This left wall of a wafer-frame cassette carries 13 steel frames (380 mm over flats, 350 bore, 1.5 thick, 0.43 kg with wafer), offered up to 0.6 low; 600 walls a year, 15–60 °C, damp. In mm, x runs inward from its outer face, y back from the front, z up from the table: frame centres lie at x197.2, y195, undersides at z32.7 and every 10 above, within 0.2. Table guides stand at x2.7; two bars, z0–10, end at x11.2 with M4 threads at y116/146/343/373 and shift ±2; a bridge, z179–191, ends there with M5 threads at y148/206; a 12-wide stop backs on x5.7, y295.5, with M3 threads at z26.5/158.5; a 5 mm roof, edge x4.2, underside z168.5, has pockets for M3 tips at x7, y20/377; a rear cover at y387 has M2.5 screws at x7, z28/164; another full cassette (117 N) stacks on top, pinned at x7, y195.

Slot heights within 0.2 mm call for one solid piece with all slots cut in one set-up, so I mill it from 15 mm 6063-T6 plate and anodise it black.

The slots are 8 mm high and leave 2 mm ribs. Their roots at x 5.7 give a frame 1.5 mm of play, and the tips at x 15 carry 7.8 mm of its edge, 7.2 mm outside the bore. At the front the rib corners are cut back 6 mm, and the slots widen by 0.6 mm above and below over 15 mm. The 0.8 mm tip chamfers lift a frame that comes in low.

The foot is set back 2.7 mm for the guides. The bars' screw holes are slots, 4.3 mm high, so the bars shift along y but stay nearly level with the foot. The roof's groove is 10.5 mm high. The top edge, at z 192.5, clears the bridge by 1.5 mm; it is bored for a 5 mm stacking pin, and the foot has a 6 mm socket for the next one.

The part in CadQuery (millimetres):

```python
"""Left plate."""

import cadquery as cq

WIDTH, DEPTH, HEIGHT = 394.4, 387, 192.5
ROOT_SPAN, TIP_SPAN, FOOT_SPAN = 383, 364.4, 389  # frame slots 300 (SEMI film frame cassette)
INNER_SPAN = 372  # length of bridge and bars
SLOTS, PITCH, SLOT_W, FIRST_SLOT = 13, 10, 8, 32.7
WALL, PLATE_T, BAND_T, REBATE = [(WIDTH - span) / 2 for span in (ROOT_SPAN, TIP_SPAN, INNER_SPAN, FOOT_SPAN)]
FOOT_H, LEDGE_Z = 15, 18.7
ROOT_R, RIB_CHAMFER = 0.5, 0.8
LEAD_IN, FLARE, FLARE_L = 6, 0.6, 15  # at the entry the ribs are cut back, and tapered on both sides to past that cut
GROOVE_Z, GROOVE_W, GROOVE_WALL = 168.5, 10.5, 3.5  # takes the top cover
EDGE_X = 7  # line of the pins and screws in the plate's edges
STACK_D, STACK_L, STACK_PROUD = 5, 12, 5
SOCKET_W, SOCKET_H, SOCKET_WALL = 6, 10, 4.2  # takes the stacking pin of the cassette below
PRESS = 0.02  # interference of the dowels
SEAT = {3: (3.4, 6, 3.2), 4: (4.3, 8, 4.4), 5: (5.5, 9.5, 5.5)}  # M4: close, to keep the bars level with the feet
TAP_DRILL = {2.5: 2.05, 3: 2.5, 4: 3.3, 5: 4.2}
RUN_OUT = 3  # tap drill beyond the thread
COVER_SCREW = (3, 16)
FRAME_Y = 195
STOP_W = 12
STOP_Y = 295.5
STOP_Z = 92.5
STOP_SCREWS = 132
STOP_SEAT_W = STOP_W + 0.2
BAR_T = 10
BAR_SCREWS = 30
BAR_YS, BAR_SHIFT = (131, 358), 4  # the screws sit in slots, to suit the tool's table
BRIDGE_T = 12
BRIDGE_Y = 177
BRIDGE_Z = GROOVE_Z + GROOVE_W
BRIDGE_SCREWS = 58
COVER_T = 5
PEG_LEFT_Y = 20
PEG_REAR_Y = 377
POCKET_D = 3
POCKET_GAP = 0.5
PEG_Z = GROOVE_Z + COVER_T - POCKET_D + POCKET_GAP + COVER_SCREW[1]  # the heads' seats
REAR_Z = 96
REAR_SCREWS = 136
REAR_THREAD = 7.5


def pair(middle, apart):
    return middle - apart / 2, middle + apart / 2


def slot_section(height):
    return (
        cq.Sketch()
        .push([(PLATE_T / 2, 0)])
        .rect(PLATE_T, height)
        .reset()
        .vertices()
        .fillet(ROOT_R)
    )


peg_y = PEG_LEFT_Y
slot_places = [(WALL, 0, FIRST_SLOT + SLOT_W / 2 + i * PITCH) for i in range(SLOTS)]

plate = (
    cq.Workplane("XZ")
    .polyline([
        (REBATE, 0),
        (BAND_T, 0),
        (BAND_T, LEDGE_Z),
        (PLATE_T, LEDGE_Z),
        (PLATE_T, GROOVE_Z),
        (GROOVE_WALL, GROOVE_Z),
        (GROOVE_WALL, BRIDGE_Z),
        (BAND_T, BRIDGE_Z),
        (BAND_T, HEIGHT),
        (0, HEIGHT),
        (0, FOOT_H),
        (REBATE, FOOT_H),
    ])
    .close()
    .extrude(-DEPTH)
)

slot = cq.Workplane("XZ").placeSketch(slot_section(SLOT_W)).extrude(-DEPTH)
for place in slot_places:
    plate = plate.cut(slot.translate(place))
plate = plate.edges("|Y and >X").sort(lambda e: e.Center().z)[1:-1].chamfer(RIB_CHAMFER)

mouth = (
    cq.Workplane("XZ")
    .placeSketch(
        slot_section(SLOT_W + 2 * FLARE),
        slot_section(SLOT_W).moved(cq.Location(cq.Vector(0, 0, -FLARE_L))),
    )
    .loft()
)
for place in slot_places:
    plate = plate.cut(mouth.translate(place))

# lead-in of the ribs
lead_in = (
    cq.Workplane("XY")
    .polyline([(PLATE_T - LEAD_IN, 0), (PLATE_T, 0), (PLATE_T, LEAD_IN)])
    .close()
    .extrude(GROOVE_Z)
)
# seat of the frame stop
stop_seat = cq.Workplane("XY", origin=(WALL, STOP_Y, 0)).box(
    PLATE_T, STOP_SEAT_W, GROOVE_Z, centered=(False, True, False)
)
socket = (
    cq.Workplane("YZ", origin=(SOCKET_WALL, FRAME_Y, 0))
    .slot2D(2 * SOCKET_H, SOCKET_W, 90)
    .extrude(PLATE_T)
)
plate = plate.cut(lead_in).cut(stop_seat).cut(socket)

hole, bore, depth = SEAT[4]
for width, reach in ((hole, BAND_T), (bore, REBATE + depth)):
    plate = plate.cut(
        cq.Workplane("YZ")
        .pushPoints([(y, BAR_T / 2) for bar in BAR_YS for y in pair(bar, BAR_SCREWS)])
        .slot2D(BAR_SHIFT + width, width)
        .extrude(reach)
    )

rear_points = [(z, EDGE_X) for z in pair(REAR_Z, REAR_SCREWS)]

plate = (
    plate
    .copyWorkplane(cq.Workplane("ZY"))
    .pushPoints([(BRIDGE_Z + BRIDGE_T / 2, y) for y in pair(BRIDGE_Y, BRIDGE_SCREWS)])
    .cboreHole(*SEAT[5], PLATE_T)
    .pushPoints([(z, STOP_Y) for z in pair(STOP_Z, STOP_SCREWS)])
    .cboreHole(*SEAT[3], PLATE_T)
    .copyWorkplane(cq.Workplane("ZX", origin=(0, DEPTH, 0)))
    .pushPoints(rear_points)
    .hole(2.5, REAR_THREAD)
    .pushPoints(rear_points)
    .hole(TAP_DRILL[2.5], REAR_THREAD + RUN_OUT)
    .copyWorkplane(cq.Workplane("XY", origin=(0, 0, HEIGHT)))
    .pushPoints([(EDGE_X, peg_y), (EDGE_X, PEG_REAR_Y)])
    .cboreHole(3, SEAT[3][1], HEIGHT - PEG_Z, HEIGHT - GROOVE_Z - COVER_T)
    .pushPoints([(EDGE_X, FRAME_Y)])
    .hole(STACK_D - PRESS, STACK_L - STACK_PROUD + 1)
)

result = plate
```
